Beside each of the eight cells in a battery pack there is a gap to the next insulating divider, and something has to fill it so that the cells sit firmly although they differ in thickness and swell with age. The gap is 2 mm as built and may range from 1.2 to 2.6 mm; the faces on both sides are flat, 120 mm wide and 65 mm high. It must push softly, since the whole row is held by light plastic bands, and it stays in a dry, closed case; 320 are needed a year. It sticks to the divider by one face, and only touches the cell with the other.

A spring that works over 1.4 mm within a 2 mm gap, without pushing hard, is soft foam. I cut it 3 mm thick. In the nominal gap it is pressed by a third. At 2.6 mm it is still pressed by 0.4 mm, so no cell comes loose, and at 1.2 mm it has not yet gone solid.

The pad is 100 x 44 mm, smaller than the cell's face. That leaves 10 mm free at each side for the foam to spread, and limits the push on the bands, which grows with the area. Corners of 2 mm radius keep it from lifting there when it is handled. It is a plain blank cut with a knife or die from sheet that is self-adhesive on one side.

The model, in CadQuery:

```python
"""Cell cushion. Soft foam beside each cell takes up its tolerance and its swelling."""

import cadquery as cq

WIDE_GASKET = 2
SQUEEZE = 1.5
CUSHION = (100, 44)


def slab(w, h, t, r=2):
    return cq.Workplane("XY").rect(w, h).extrude(t).edges("|Z").fillet(r)


result = slab(*CUSHION, SQUEEZE * WIDE_GASKET)
```
